- Sprung floor under a device at a test contactor: it receives the device clear of the contacts, then sinks 1.8 mm with it.
- Datum: centre of the site on the circuit board below; x across the track, y along it, z up.
- Device, on its back: body 7.5 x 10.3 mm; leads start 1.1 mm above its back.
- Track: opening |y| < 10; underside z 4.0; floor z 13.3 before, 13.0 after.
- Guide block: slot |x| < 3.25, |y| < 12.5, up to z 7.8.
- Contacts: round pins at x ±4.8, 0.76 mm thick up to z 8.5, 0.6 mm up to z 11.5 and 0.45 mm above.
- Stop finger: 6.35 mm wide, from y 5.15 on, down to z 13.7 when the lifter is up.
- Spring: 4 mm outside, 8 mm long when pressed, 0.7 N.
- Static-protected; 2,400 strokes an hour; 120 a year.

Raised, the top must lie between the two track floors, so it stands at z 13.15, a 0.15 mm step down on each side. A foot with toes reaching y ±12 sets this height: they pass beyond the opening and stop under the track. Pressed down, the foot keeps 0.3 mm from the board.

The stem is 6.4 mm wide in its 6.5 mm slot. The head is 8.6 x 19.8 mm, which leaves 0.12 mm to the contact pins at their thickest, more than the stem's 0.05 mm of play a side.

Two ribs, 7.8 mm apart, centre the 7.5 mm body. At 0.8 mm high they stay under the leads, and the stop finger passes between them. Their noses taper over 4 mm, so an arriving device is led in. A 4.3 mm bore holds the spring.

Static-dissipative acetal slides dry and lets charge drain from the device. It is milled from plate, since 120 a year would not repay a mould.

The part in build123d (millimetres):

```python
"""Lifter, drawn pressed down; z 0 lies 15 mm above the brief's datum on the circuit board."""

from build123d import *

PLATE_1_2 = 12.7
TRACK_H = 3.4
STEP = 0.3
TRACK_UNDER = TRACK_H / 2 - PLATE_1_2
NEST = (32, 20)
NEST_FLANGE = 4
LIFT = 1.8
LIFT_SPARE = 0.3
LIFTER_HEAD_T = 3
LIFTER, LIFTER_FOOT = (4.3, NEST[1] / 2 - 0.1), (3.2, 12)  # half sizes
LIFTER_RIB = (3.9, 0.8)
LIFTER_SPRING = dict(wire=0.3, outer=4, active_coils=8, free_length=12, fitted_length=8)
SITE_FLOOR, NEST_FOOT = -TRACK_H / 2 - STEP / 2 - LIFT, TRACK_UNDER - NEST_FLANGE
ABOVE = (Align.CENTER, Align.CENTER, Align.MIN)
CUT = Mode.SUBTRACT
UP = (0, 0, 1)


def mid(pair):
    return (pair[0] + pair[1]) / 2


def span(pair):
    return pair[1] - pair[0]


def facing(point, way, x_dir=None):
    return Location(Plane(point, x_dir=x_dir, z_dir=way))


def block(x, y, z, mode=Mode.ADD):
    """A box between three pairs of limits."""
    with Locations((mid(x), mid(y), mid(z))):
        Box(abs(span(x)), abs(span(y)), abs(span(z)), mode=mode)


def pin(d, length, point=(0, 0, 0), way=UP, mode=Mode.ADD):
    """A round boss, or a hole, from a point along a direction."""
    with Locations(facing(point, way)):
        Cylinder(d / 2, length, align=ABOVE, mode=mode)


def prism(corners, z, plane=Plane.XY, radius=0, mode=Mode.ADD):
    """A polygon, its corners rounded, extruded between two heights over a plane."""
    with BuildSketch(plane.offset(z[0]), mode=Mode.PRIVATE) as section:
        Polygon(*corners, align=None)
        if radius:
            fillet(section.vertices(), radius)
    extrude(section.sketch, span(z), dir=plane.z_dir, mode=mode)


def window(x, y, z, plane=Plane.XY, radius=0, mode=CUT):
    prism([(x[0], y[0]), (x[1], y[0]), (x[1], y[1]), (x[0], y[1])], z, plane, radius, mode)


SIDES = (1, -1)

(a, b), (stem, toe), (rib, high) = LIFTER, LIFTER_FOOT, LIFTER_RIB
foot, head = (NEST_FOOT + LIFT_SPARE, TRACK_UNDER - LIFT), (SITE_FLOOR - LIFTER_HEAD_T, SITE_FLOOR)  # the foot stops under the test track
with BuildPart() as lifter:
    window((-stem, stem), (-toe, toe), foot, radius=2, mode=Mode.ADD)
    block((-stem, stem), (-b, b), (foot[1], head[0]))
    window((-a, a), (-b, b), head, radius=1, mode=Mode.ADD)
    for k in SIDES:
        prism([(k * x, y) for x, y in ((a, -6), (a, 6), (rib, 6), (rib, -2))], (SITE_FLOOR, SITE_FLOOR + high))  # its nose runs out in the flank
    pin(LIFTER_SPRING["outer"] + 0.3, LIFTER_SPRING["fitted_length"], (0, 0, NEST_FOOT), mode=CUT)

result = lifter.part
```
